At either end of a robot elbow's travel, the head of an M8 steel screw runs up against a cast lug. A buffer on each of the lug's two faces has to take the blow. The head is 13 mm across and 8 mm long, with its axis parallel to the face, and must be met when its near side is 3 mm from the metal. It seats on a cast boss 14.4 mm across, which moves with it, and the middle of its length lands in line with the pad's screws. Measured from the line where it lands, two M3 tapped holes lie 13 and 22 mm along the face. Steel sleeves 4.5 mm across and 2.5 mm long go round their screws, under 7 mm washers. The face is 10.5 mm wide. At its peak the drive presses the head in with 1.3 kN. Some oil and grease may reach the part, at 5 to 40 °C. Two go into each arm, 3,000 a year.

A flat pad would meet a round head on a line and be cut by it. I give the pad a cradle of 6.6 mm radius, 0.1 more than the head's, with 3 mm of material beneath. The head beds in over about 9.5 by 7 mm, so 1.3 kN spreads to some 20 MPa. That is a lot for an elastomer, so I choose a hard urethane, 95 Shore A, and the pad has to prove itself in a test.

Screws under the landing place would be struck, so a tail carries them to one side. It is 3 mm thick over 2.5 mm sleeves, and the washers squeeze it by 0.5 mm before they seat on steel. The clamping force then does not fade as the urethane creeps. The holes are 4.3 mm across and grip the 4.5 mm sleeves, which stay in during fitting.

The pad is 7 mm wide, moulded in one piece with 1° of draft from its flat back. It ends 0.5 mm short of each end of the head, and so clears the boss by 0.5 mm. At 9 mm it would reach 0.5 mm past each end, and on one side the boss, 0.7 mm larger in radius than the head, would bite into its edge at every landing. Beside the sleeves' holes some 1.3 mm of urethane is left.

CAD program (build123d, mm):

```python
"""Stop pad. The elbow's buffer, of 95 Shore A urethane: a cradle for the head of a stop screw, and a tail that two screws clamp to the cast lug."""

import math
from build123d import *

DRAFT = 1
CAPTIVE = 0.2  # interference of the screws' steel sleeves in the urethane


def polar(r, angle, at=(0, 0)):
    return at[0] + r * math.cos(math.radians(angle)), at[1] + r * math.sin(math.radians(angle))


STOP_HEAD = 13
STOP_PAD_T, STOP_PAD_SCREWS, PAD_SPACER_D = 3, [(13, 0), (22, 0)], 4.5  # under the head; from there to the pad's two screws


def wrap(circles, inset=0):
    """The face inside circles (x, y, r), taken anticlockwise, and the tangents between them; r < 0 is a hollow, r = 0 a corner."""
    rings = [(x, y, r - inset) for x, y, r in circles]
    ways = [math.degrees(math.atan2(b[1] - a[1], b[0] - a[0]) - math.acos((a[2] - b[2]) / math.dist(a[:2], b[:2])))
            for a, b in zip(rings, rings[1:] + rings[:1])]
    edges = []
    for k, (a, b) in enumerate(zip(rings, rings[1:] + rings[:1])):
        if a[2]:
            sweep = (ways[k] - ways[k - 1]) % math.copysign(360, a[2])
            edges.append(Edge.make_three_point_arc(*(polar(a[2], ways[k - 1] + sweep * t, a) for t in (0, 0.5, 1))))
        edges.append(Edge.make_line(polar(a[2], ways[k], a), polar(b[2], ways[k], b)))
    return Face(Wire(edges))


def outline(corners, inset=0, radius=0):
    """A polygon through corners (x, y) or (x, y, radius), drawn in by inset."""
    if sum(a[0] * b[1] - a[1] * b[0] for a, b in zip(corners, corners[1:] + corners[:1])) < 0:
        corners = corners[::-1]
    normals = [Vector(b[1] - a[1], a[0] - b[0]).normalized() for a, b in zip(corners, corners[1:] + corners[:1])]
    circles = []
    for k, (x, y, *given) in enumerate(corners):
        m, n, r = normals[k - 1], normals[k], given[0] if given else radius
        sign = math.copysign(1, m.cross(n).Z)
        r = sign * max(r - sign * inset, 1) if r else 0
        at = Vector(x, y) - (m + n) * ((inset + r) / (1 + m.dot(n)))
        circles.append((at.X, at.Y, r))
    return wrap(circles)


def oblong(u0, u1, v0, v1, radius=0):
    return outline([(u0, v0), (u1, v0), (u1, v1), (u0, v1)], radius=radius)


def disc(r, at=(0, 0)):
    return Pos(*at[:2]) * Face(Wire.make_circle(r))


def plane(axis, at):
    """Sketch planes whose coordinates are (y, z), (x, z) and (x, y)."""
    return {"X": Plane.YZ.offset(at), "Y": Plane.XZ.offset(-at), "Z": Plane.XY.offset(at)}[axis]


WAY = {sign + name: Vector(*v) * (1 if sign == "+" else -1) for name, v in dict(X=(1, 0, 0), Y=(0, 1, 0), Z=(0, 0, 1)).items() for sign in "+-"}


def slab(axis, a, b, *sketches, mode=Mode.ADD):
    """Extrudes sketches from a to b along an axis."""
    return extrude([plane(axis, a) * f for s in sketches for f in s.faces()], amount=abs(b - a), dir=WAY["+-"[b < a] + axis], mode=mode)


def prism(axis, a, b, sketch):
    """The solid, its way, and its faces that lie along that way."""
    way = WAY["+-"[b < a] + axis]
    body = Solid.extrude(plane(axis, a) * sketch.face(), way * abs(b - a))
    return body, way, [f for f in body.faces() if abs(f.normal_at().dot(way)) < 0.01]


def drafted(axis, a, b, sketch, true_at=None, angle=DRAFT, mode=Mode.ADD):
    """A slab that narrows toward b, the way its die leaves; the sketch has its size at true_at."""
    body, way, walls = prism(axis, a, b, sketch)
    return add(body.draft(walls, Plane(plane(axis, a if true_at is None else true_at).origin, z_dir=way), angle), mode=mode)


r = STOP_HEAD / 2 + 0.1
with BuildPart() as pad:
    drafted("Z", 0, STOP_PAD_T + 2, oblong(-5.5, STOP_PAD_SCREWS[1][0] + 4.5, -3.5, 3.5, 1))  # narrower than the head is long, to clear the boss that it seats on
    slab("Y", -5, 5, disc(r, (0, STOP_PAD_T + r)), outline([(7, 6), (8.5, STOP_PAD_T), (30, STOP_PAD_T), (30, 6)]), mode=Mode.SUBTRACT)
    slab("Z", 0, STOP_PAD_T, *[disc((PAD_SPACER_D - CAPTIVE) / 2, at) for at in STOP_PAD_SCREWS], mode=Mode.SUBTRACT)

result = pad.part
```
